The floor of a vacuum robot's dust bin is a door that swings down 90 degrees. It needs a seal that keeps fine dust in and stops air leaking past when the fan pulls 6 kPa.

On the door stands a rim, 168 x 46 mm outside and 1.6 mm wide, with a flat top. The bin's walls surround it at 172.3 x 50.3 mm, with corners of about 2 mm, centred on the rim. They draw in slightly toward the top. 3 mm below the rim's top the front and side walls step back by 0.8 mm, and in that step the door has 0.2 mm of play to either side. The hinge axis runs along the rim's rear outer edge, 3 mm below its top.

The seal must not hold the door shut or keep it from closing by hand. It meets dust, grit and some damp, with up to 0.3 kg of dirt on top. Quantity: 50,000 a year, one each.

A compressed gasket would push against the latch all the time. A thin lip that wipes the wall seals with almost no closing force, and it forgives small errors in the door's height.

I cut it flat from 0.5 mm EPDM sheet with a steel-rule die, as one closed frame. It measures 173.6 x 51.6 mm outside, about 0.65 mm more than the walls on each side, so the edge bends lightly against them. From the rim to its edge the lip is 2.8 mm wide, free to bend. An overlap of 0.25 mm would be too little: the door's play takes 0.2 mm and the die's tolerance, about 0.4 mm on the whole length, another 0.2 mm, so one side could stand 0.15 mm off its wall and leak. The 0.65 mm leaves 0.25 mm at worst. The inner cut is 164.8 x 42.8 mm and follows the rim's inner edge, so the whole 1.6 mm of the rim's top takes glue. As the door opens, the lip's front and sides slide 3 mm down and come free at the step in the walls, and its rear edge swings forward off the wall. The step is 0.15 mm deeper than the overlap, so with all the play and tolerance toward the front or one side, the lip's edge there still brushes it by 0.25 mm. The bin's taper helps little: it gives 0.03 mm over those 3 mm.

The model, in CadQuery:

```python
"""Door seal."""

import cadquery as cq

BIN_X = 88
BIN_Y = (24, 78)
DOOR_RIM = (4 - BIN_X, BIN_X - 4, BIN_Y[0] + 4, BIN_Y[1] - 4, 2.5)
SHEET_T = 0.5


def rect(x0, x1, y0, y1, r=1.5, grow=0):
    return (
        cq.Sketch()
        .push([((x0 + x1) / 2, (y0 + y1) / 2)])
        .rect(x1 - x0 + 2 * grow, y1 - y0 + 2 * grow)
        .reset()
        .vertices()
        .fillet(r + grow)
        .reset()
    )


def bin_plan(grow=0):
    return rect(-BIN_X, BIN_X, *BIN_Y, 4, grow)


def make_door_seal():
    """A lip that wipes the bin's wall all round, above the hinge. The rim's top is z = 0, its middle is at x = 0, y = 51, and the hinge is toward +y."""
    seal = cq.Workplane("XY").placeSketch(bin_plan(-1.2)).extrude(SHEET_T)  # overlaps the walls by 0.65, for the door's play and the die's tolerance
    opening = cq.Workplane("XY").placeSketch(rect(*DOOR_RIM, -1.6)).extrude(SHEET_T)
    return seal.cut(opening)


result = make_door_seal()
```
